Design the housing for a cart's controls, 200 a year. The datum is the axis of a level 45 mm post, extended to the cart's middle.

The post comes from the right, straight from 154 mm to its end at 90 mm. It carries an 86 mm flange at 130 mm, set to your wall's lean, with M5 threads at ±32 mm fore and aft and ±18 mm up and down. Its bracket, 55 mm wide, reaches left to 126 mm. As far as 86 mm it is two flanks that stand 12 mm up; from there a web joins them, top face 24 mm up, with 6.6 mm holes at 96 and 116 mm.

The operator needs four 22 mm devices, a 52 mm gauge and a 32 mm joystick, up to 36 mm deep. A separate floor comes up from below with two boards (100 x 80 and 96 x 88 mm, side by side) and a 90 x 25 mm camera, which looks forward 9 mm below the datum. Its five tabs hold M3 nuts against the walls, 33 mm below the datum: in front 65 mm to each side, at the rear in the middle and 65 mm to the left, and on the left wall 11 mm behind the datum. A 60 mm fan cools 15 W; a 22 mm sounder faces the rear.

Someone may lean on the left end with 300 N. Indoors, up to 35 °C.

The housing drops over post and bracket and then takes its floor, so it must be open below. That also suits a mould that opens in one direction. I choose PA6-GF30 with 4 mm walls and one degree of draft; leaning on it is still to be tested.

It is 270 mm wide over its cheeks, 194 deep and 122 high. The rear of the top is level, for stop and joystick. In front it falls at 23°, which turns the gauge and the other switches toward the operator.

The right wall is screwed to the flange. At the left, two ribbed pillars of 11 mm stand over the bracket's holes and take threaded inserts, so the lean goes into steel and not through the whole shell.

The openings for post and camera are notches, open below and flared by 3°, so the tool needs no slides. Round holes are drilled later in a jig, among them twelve 10 mm inlets at the fan and fifteen outlets higher up.

CAD program (CadQuery, mm):

```python
"""Control box.

The origin is the middle of its underside; z is up, the front is -y and the cart's left is +x.
The brief's datum, the post's axis, lies at y = -5, z = 52. POST_Y, POST_TOP, BOX_Y and BOX_Z are places on the cart.
"""

from math import radians, tan
import cadquery as cq

SIDES = (1, -1)  # left, right
CLEAR = {3: 3.4, 4: 4.5, 5: 5.5, 6: 6.6, 8: 9, 10: 11}  # ISO 273 medium
DRAFT, SHUT_OFF = 1, 3  # of moulded walls, and of the notches in them
LEAN = tan(radians(DRAFT))
POST_Y = -361
POST_TOP = 1185
POST_D = 45
FLANGE_HOLES = [(i * 32, j * 18) for i in SIDES for j in SIDES]
ARM_TO = 126
ARM_SCREWS = (96, 116)
ARM_TOP = 24
BOX_Y, BOX_Z = -356, 1133
BOX_W, BOX_L, BOX_R, CHEEK_W, CHEEK_L, CHEEK_R, CHEEK_BLEND = 250, 194, 39, 270, 114, 6, 3.5
BOX_H, RIDGE_Y, SLOPE, BOX_EDGE = 122, 34, 23, 1
BOX_WALL = 4
POST_IN_BOX = (POST_Y - BOX_Y, POST_TOP - BOX_Z)
RIB_T, RIB_H, RIB_Y, RIB_DRAFT = 2, 12, 39, 0.6  # under the panel
PILLAR_D, PILLAR_FLOOR, INSERT = 11, 2.8, (5, 6, 8)
INSERT_FLANGE_T = 1.1
PILLARS = [(x, POST_IN_BOX[0], POST_IN_BOX[1] + ARM_TOP + INSERT_FLANGE_T) for x in ARM_SCREWS]
CAMERA = (90, 25, 25)
CAMERA_Z = 43
CAMERA_PLAY = 0.8
PANEL_X, REAR_ROW, MIDDLE_ROW, FRONT_ROW = 60, 67, 38, 113  # the last two down the slope from the ridge
BUTTON_D, GAUGE_D, STICK_D, PANEL_PLAY = 22, 52, 32, 0.3  # 22.3 holes to IEC 60947-5-1
NOTCH_D, NOTCH_Y = 3.2, 11.4  # their key notches
STICK_HOLES = [(s * x, y) for s in SIDES for x, y in ((13, 16), (16, -13))]  # it fits one way only
TAB_X = 65
TAB_SCREW_Z = 19
COMPUTER_AT = (-50, 10)
FAN_AT = (COMPUTER_AT[0], 36)
FAN_HOLES = [(i * 25, j * 25) for i in SIDES for j in SIDES]
VENT_HOLE, INLETS, INLET_R = 10, 12, 24
OUTLETS, OUTLET_PITCH, OUTLET_AT = (5, 3), 15, (40, 84)
SOUNDER_AT = (34, 42)
TABS = [(x, j * (BOX_L / 2 - BOX_WALL), 90 * j) for j, row in ((-1, (TAB_X, -TAB_X)), (1, (TAB_X, 0))) for x in row] + [(CHEEK_W / 2 - BOX_WALL, 6, 0)]


def turned(points):
    """A round body about z from its half section (radius, z)."""
    return cq.Workplane("XZ").polyline(points).close().revolve(360, (0, 0), (0, 1))


def box_plan(inset):
    """The body and its two cheeks, at the underside."""
    blend = CHEEK_BLEND + inset / 2
    body = (cq.Workplane().rect(BOX_W - 2 * inset + 2 * blend, BOX_L - 2 * inset + 2 * blend).extrude(-1)
            .edges("|Z").fillet(BOX_R - inset + blend))
    cheeks = (cq.Workplane().rect(CHEEK_W - 2 * inset + 2 * blend, CHEEK_L - 2 * inset + 2 * blend).extrude(-1)
              .edges("|Z").fillet(CHEEK_R - inset / 2 + blend))
    return body.union(cheeks).faces(">Z").wires().val().offset2D(-blend)[0]


def ridge_y(drop):
    return RIDGE_Y + drop * tan(radians(SLOPE / 2))


def box_side(drop):
    """The box from the side, with its panel lowered by drop."""
    ridge, run = ridge_y(drop), BOX_L / 2 + RIDGE_Y + 10
    return (cq.Workplane("YZ")
            .polyline([(ridge - run, 0), (BOX_L / 2 + 5, 0), (BOX_L / 2 + 5, BOX_H - drop), (ridge, BOX_H - drop),
                       (ridge - run, BOX_H - drop - run * tan(radians(SLOPE)))])
            .close().extrude(CHEEK_W, both=True))


def box_body(inset):
    return (cq.Workplane().add(box_plan(inset)).toPending().extrude(BOX_H, taper=DRAFT)
            .intersect(box_side(inset))
            .faces().filter(lambda f: f.normalAt().z > 0.5)
            .edges().filter(lambda e: abs(e.Center().y - ridge_y(inset)) > 0.01)  # all but the ridge
            .fillet(BOX_EDGE))


def box_room():
    """The inside, with a rib under the ridge and two ribbed pillars whose inserts stand on the head bracket."""
    (_, y, foot), rise, (_, seat, seat_l), lean = PILLARS[0], BOX_H - PILLARS[0][2], INSERT, tan(radians(RIB_DRAFT))
    core = turned([(0, 0), (seat / 2, 0), (seat / 2, seat_l), (seat / 2 - (rise - seat_l) * lean, rise), (0, rise)])
    pillar = turned([(0, 0), (PILLAR_D / 2, 0), (PILLAR_D / 2 + rise * lean, rise), (0, rise)])
    room = box_body(BOX_WALL)
    for at, (w, l) in [((0, RIB_Y, BOX_H - BOX_WALL - RIB_H), (CHEEK_W, RIB_T)), ((ARM_TO, y, foot + 3), (2 * (ARM_TO - ARM_SCREWS[0]), RIB_T)),
                       *[((x, y, foot + RIB_H), (RIB_T, POST_D)) for x in ARM_SCREWS]]:
        rib = (cq.Workplane("XY", origin=at).rect(w, l)
               .workplane(offset=rise).rect(w + 2 * rise * lean, l + 2 * rise * lean).loft())
        room = room.cut(rib)
    for at in PILLARS:
        room = room.cut(pillar.translate(at))
    for at in PILLARS:
        room = room.union(core.translate(at).intersect(box_side(PILLAR_FLOOR)))
    return room


def box_notches():
    """Open below: the camera rises into one, and the right cheek drops over the post."""
    notches = []
    for wall, (x, z), width, height in ((cq.Workplane("XZ", origin=(0, -BOX_L / 2, 0)), (0, CAMERA_Z), CAMERA[0] + 2 * CAMERA_PLAY, CAMERA[1] + 2 * CAMERA_PLAY),
                                        (cq.Workplane("YZ", origin=(-CHEEK_W / 2, 0, 0)), POST_IN_BOX, POST_D + 2, POST_D + 2)):
        middle = wall.center(x, z)
        head = middle.slot2D(width, height) if width > height else middle.circle(width / 2)
        flare = z * tan(radians(SHUT_OFF))
        notches.append(head.extrude(2 * BOX_WALL, both=True)
                       .polyline([(-width / 2 - flare, -z), (width / 2 + flare, -z), (width / 2, 0), (-width / 2, 0)])
                       .close().extrude(2 * BOX_WALL, both=True))
    return notches


def shift(x, y):
    return cq.Location((x, y, 0))


def on_top(x):
    return cq.Location((x, REAR_ROW, BOX_H))


def on_slope(x, down):
    return cq.Location((x, RIDGE_Y, BOX_H), (1, 0, 0), SLOPE) * shift(0, -down)


def facing(at, way, x_dir):
    return cq.Location(cq.Plane(at, x_dir, way))


def on_wall(x, y, way, z=TAB_SCREW_Z):
    """On the outer face of the box, above a place at the foot of its inner face."""
    return (cq.Location((x, y, 0), (0, 0, 1), way) * cq.Location((0, 0, 0), (0, 1, 0), -DRAFT)
            * facing((BOX_WALL, 0, z), (1, 0, 0), (0, 0, 1)))


def on_rear(x, z):
    return on_wall(x, BOX_L / 2 - BOX_WALL, 90, z) * cq.Location((0, 0, 0), (0, 0, 1), 90)


PANEL_PLACES = {"stop": on_top(-PANEL_X), "joystick": on_top(PANEL_X), "gauge": on_slope(-PANEL_X, MIDDLE_ROW), "trigger": on_slope(PANEL_X, MIDDLE_ROW),
                "key": on_slope(-PANEL_X, FRONT_ROW), "selector": on_slope(PANEL_X, FRONT_ROW)}
PANEL_BORES = {"stop": BUTTON_D, "joystick": STICK_D, "gauge": GAUGE_D, "trigger": BUTTON_D, "key": BUTTON_D, "selector": BUTTON_D}
FLANGE_SEAT = facing((BOX_WALL - CHEEK_W / 2 + POST_IN_BOX[1] * LEAN, *POST_IN_BOX), (1, 0, -LEAN), (0, 1, 0))
FLANGE_SCREWS = [FLANGE_SEAT * cq.Location((x, y, -BOX_WALL)) for x, y in FLANGE_HOLES]
FAN_PLACE, SOUNDER_PLACE = on_rear(*FAN_AT), on_rear(*SOUNDER_AT)
FAN_SCREWS = [FAN_PLACE * shift(x, y) for x, y in FAN_HOLES]
VENT_PLACES = ([FAN_PLACE * cq.Location((0, 0, 0), (0, 0, 1), i * 360 / INLETS) * shift(INLET_R, 0) for i in range(INLETS)]
               + [on_rear(*OUTLET_AT) * shift((i - (OUTLETS[0] - 1) / 2) * OUTLET_PITCH, (j - (OUTLETS[1] - 1) / 2) * OUTLET_PITCH)
                  for i in range(OUTLETS[0]) for j in range(OUTLETS[1])])
BUTTONS = [name for name, d in PANEL_BORES.items() if d == BUTTON_D]


def box_moulding():
    box = box_body(0).cut(box_room())
    for notch in box_notches():
        box = box.cut(notch)
    return box


def box_holes():
    """Place and diameter of what is drilled after moulding."""
    return ([(PANEL_PLACES[name] * shift(0, NOTCH_Y), NOTCH_D) for name in BUTTONS] + [(PANEL_PLACES["joystick"] * shift(x, y), CLEAR[3]) for x, y in STICK_HOLES]
            + [(place, PANEL_BORES[name] + PANEL_PLAY) for name, place in PANEL_PLACES.items()] + [(place, CLEAR[5]) for place in FLANGE_SCREWS]
            + [(on_wall(*tab), CLEAR[3] + 0.6) for tab in TABS] + [(place, VENT_HOLE) for place in VENT_PLACES] + [(place, CLEAR[4]) for place in FAN_SCREWS]
            + [(SOUNDER_PLACE, BUTTON_D + PANEL_PLAY)])


box = box_moulding()
for place, d in box_holes():
    drill = cq.Workplane().cylinder(2 * BOX_WALL + 1, d / 2).val().moved(place)
    box = box.cut(cq.Workplane(obj=drill))

result = box
```
